This part sets how thick a soap slice comes out: the bar is pushed by hand against its rear face, then cut. Zero is the bed's front left corner, x right, y to the rear.

The blade cuts at y = 146, and slices of 16 to 40 mm are wanted, set by hand. One M6 hole is tapped in the bed at x = 74, y = 70. The clamping screw presses on a 30 x 47 mm steel plate on top of the part, with about 4.2 kN.

After the cut, a finger sweeps across behind the rear face, between y = 134 and 144, and stops with its tip at x = 93.5. It must have pushed the slice past this part by then. For slices of 26 mm and more, a 12 mm pad on the finger's front brings it forward to y = 122; for thinner ones the pad is taken off. The finger's carrier comes as far as x = 52.5, in front of y = 134.

Bars are up to 55 mm high and damp. Allow a 100 N push by hand.

Damp soap bears on this face all day, so I use acetal, which needs no coating and mills easily. The block is 36 x 85 x 50 mm.

Its width is fixed by what moves beside it. From x = 56 to 92 it stands 3.5 mm clear of the carrier and 1.5 mm short of the finger's final position.

A 7 mm slot along the block gives the setting. Its lower half is 39 mm long, so the 6 mm screw has 33 mm of travel, and the slot's ends stop the block. The rear face then moves from y = 99 to 132, for slices of 47 down to 14 mm, and stays 2 mm clear of the finger. With the pad on, the thinnest slice is 26 mm, which puts the face at y = 120, again 2 mm clear. The slot is milled half from each side, since 50 mm is too deep for a 7 mm cutter. The upper half runs 11 mm further to the front.

With friction of 0.15, 4.2 kN holds about 600 N against a 100 N push.

The part in CadQuery (millimetres):

```python
"""Stop block, drawn from its own lower front left corner, which stands on the bed at x = 56, y = 40 when set for 21 mm slices."""

import cadquery as cq

EDGE = 0.5  # chamfer round the faces of milled plates
STOP_X, STOP_Y, STOP_W, STOP_L, STOP_H = 56, 40, 36, 85, 50
STOP_SCREW = (STOP_X + STOP_W / 2, 70)
STOP_TRAVEL = (-26, 7)  # slices from 47 down to 14 mm, where the block is still 2 clear of the pusher's finger
STOP_SLOT_W, STOP_SLOT_MOUTH = 7, 11  # the slot's upper half runs this much further to the front

STOP_SLOT = STOP_TRAVEL[1] - STOP_TRAVEL[0] + 6  # the lower half, whose ends stop on the screw
STOP_SLOT_AT = (STOP_W / 2, STOP_SCREW[1] - STOP_Y - sum(STOP_TRAVEL) / 2)
STOP_MOUTH, STOP_MOUTH_AT = STOP_SLOT + STOP_SLOT_MOUTH, (STOP_SLOT_AT[0], STOP_SLOT_AT[1] - STOP_SLOT_MOUTH / 2)

slot = cq.Workplane("XY").center(*STOP_SLOT_AT).slot2D(STOP_SLOT, STOP_SLOT_W, 90).extrude(STOP_H)
mouth = (
    cq.Workplane("XY")
    .workplane(offset=STOP_H)
    .center(*STOP_MOUTH_AT)
    .slot2D(STOP_MOUTH, STOP_SLOT_W, 90)
    .extrude(-STOP_H / 2)
)

stop = (
    cq.Workplane("XY")
    .box(STOP_W, STOP_L, STOP_H, centered=False)
    .faces("<Z or >Z")
    .edges()
    .chamfer(EDGE)
    .cut(slot)
    .cut(mouth)
)

result = stop
```
